- 5,000 a year of the core for a soft rectangular suction cup. It stiffens the cup's block and carries its port.
- Datum: the core's top face is z = 0, with the port's axis as Z.
- The block moulded round it is 42 x 17 mm with 6 mm corners, from z = +3 to -7.8. Soft material must cover the core's sides and lock to it.
- Port: G1/4 female, for studs that reach z = -6.
- A sleeve with a 14.3 mm foot stands on the top face. A 14.8 mm screw head bears on the underside at z = -7, held to ±0.03 mm. Above the head, with a 0.2 mm radius between them, the screw's 11.7 mm pilot fits inside the port's thread. They clamp with 1.9 kN.
- Two 4 mm pins at x = ±15 reach z = -1.2. They must not open a way into the vacuum below.
- Worst load: 100 N upwards at x = 21.
- Mass: 4 g at most, since it rides on a fast arm.

Only the port needs the full 7 mm of height, so the rest is a frame, 40 x 15 x 2.5 mm, with a hub under it. Four windows save mass and let the soft block key through. In aluminium it weighs about 3 g.

I die-cast it in A380, with 2° of draft both ways from the frame's underside. The port is then drilled to 11.8 mm and tapped, and the underside faced, because a cast length can't hold ±0.03 mm. There the thread's crests are chamfered to 12.4 mm, to clear the radius under the screw's head.

Between hub and ends run 6 mm spokes, with a haunch at the hub. Just outside the haunch, 100 N gives 1,155 N mm on about 8.4 mm³, or 137 MPa if spoke and rims share it evenly, against a yield of about 160; a test must confirm it. The pins enter blind sockets, 4.4 mm wide and 1.4 deep, which leave a metal floor of 1.1 mm. Along the block, the hub is 15.3 mm across at the frame and about 15 at its foot, enough for the screw's head. Between its flats it is 15 and 14.7 mm, so the head overhangs each flat by 0.06 mm, which costs next to no bearing.

The model, in build123d:

```python
"""Insert: the core, drawn with its top face at z = 18, which is the brief's z = 0."""

from build123d import *

G14_D = 13.157
LENGTH, WIDTH, CORNER_R = 45, 20, 7.5
HEIGHT = 21
BLOCK_INSET = 1.5
RECESS_DEPTH = 3
HOLE_D, HOLE_PITCH = 4.4, 30  # the block's two side holes, for the pins; each leads to a blind socket in the insert
INSERT_HEIGHT, PLATE = 7, 2.5
INSERT_COVER = 1  # polyurethane beside the frame
HUB_FLAT = 12
HUB_D, HUB_R = 15.3, 1
RIM, WINDOW_R = 1.2, 0.7
SPOKE, HAUNCH, HAUNCH_WIDTH = 6, 1.8, 5  # they bear a push of 100 N on one end of the block
EYE_D = 7
EYE_DEPTH = 1.4  # a blind socket on a metal floor of 1.1, for the mould's pins, and for the 4 mm pins that reach 1.2 into the core
PORT_MOUTH = 13.2
INSERT_DRAFT = 2
INSERT_TOP = HEIGHT - RECESS_DEPTH
INSERT_INSET = BLOCK_INSET + INSERT_COVER
INSERT_WIDTH = WIDTH - 2 * INSERT_INSET
PLATE_Z = INSERT_TOP - PLATE
HUB_Z = INSERT_TOP - INSERT_HEIGHT
HOLES = [(side * HOLE_PITCH / 2, 0) for side in (-1, 1)]


def downward(z):
    """A level plane at that height, facing down."""
    return Plane((0, 0, z), x_dir=(1, 0, 0), z_dir=(0, 0, -1))


def outline(inset=0):
    """The cup's plan, so far inside its widest outline of 45 x 20."""
    with BuildSketch(mode=Mode.PRIVATE) as plan:
        RectangleRounded(LENGTH - 2 * inset, WIDTH - 2 * inset, CORNER_R - inset)
    return plan.sketch


def sides(solid):
    """The faces that run along Z."""
    return solid.faces().filter_by(lambda face: abs(face.normal_at().Z) < 0.5)


def insert_body(stock=0):
    """The insert without its port and sockets, drafted both ways from the frame's underside. As cast, it has stock under the hub."""
    with BuildPart(mode=Mode.PRIVATE) as frame:
        with BuildSketch(Plane.XY.offset(PLATE_Z)):
            add(outline(INSERT_INSET))
            # Four windows that the polyurethane keys through
            with BuildSketch(mode=Mode.SUBTRACT):
                add(outline(INSERT_INSET + RIM + WINDOW_R))
                Circle(HUB_D / 2 + WINDOW_R, mode=Mode.SUBTRACT)
                Rectangle(LENGTH, SPOKE + 2 * WINDOW_R, mode=Mode.SUBTRACT)
                with Locations(*HOLES):
                    Circle(EYE_D / 2 + WINDOW_R, mode=Mode.SUBTRACT)
                offset(amount=WINDOW_R)
        extrude(amount=PLATE)
        draft(sides(frame), Plane.XY.offset(PLATE_Z), INSERT_DRAFT)
    with BuildPart(mode=Mode.PRIVATE) as haunches:
        # A haunch under each spoke, where it meets the hub
        with Locations(downward(PLATE_Z)):
            Cone(HUB_D / 2 + HAUNCH, HUB_D / 2 - 0.5, HAUNCH + 0.5, align=(Align.CENTER, Align.CENTER, Align.MIN))
        Box(LENGTH, HAUNCH_WIDTH, 2 * HEIGHT, mode=Mode.INTERSECT)
    with BuildPart(mode=Mode.PRIVATE) as body:
        # Hub, with a flat toward each long wall
        with BuildSketch(downward(PLATE_Z)):
            Circle(HUB_D / 2)
            Rectangle(HUB_D, INSERT_WIDTH, mode=Mode.INTERSECT)
            RectangleRounded(HUB_FLAT, INSERT_WIDTH, HUB_R)
        extrude(amount=PLATE_Z - HUB_Z + stock)
        draft(sides(body), downward(PLATE_Z), INSERT_DRAFT)
        add([frame.part, haunches.part])
    return body.part


def eye_sockets():
    """A blind socket under each side hole, drafted from the hole's size."""
    with BuildPart(mode=Mode.PRIVATE) as sockets:
        with BuildSketch(downward(INSERT_TOP)):
            with Locations(*HOLES):
                Circle(HOLE_D / 2)
        extrude(amount=EYE_DEPTH, taper=INSERT_DRAFT)
    return sockets.part


with BuildPart() as insert:
    add(insert_body())
    add(eye_sockets(), mode=Mode.SUBTRACT)
    # G1/4 port
    with Locations((0, 0, INSERT_TOP)):
        CounterSinkHole(G14_D / 2, PORT_MOUTH / 2, counter_sink_angle=90)

result = insert.part
```
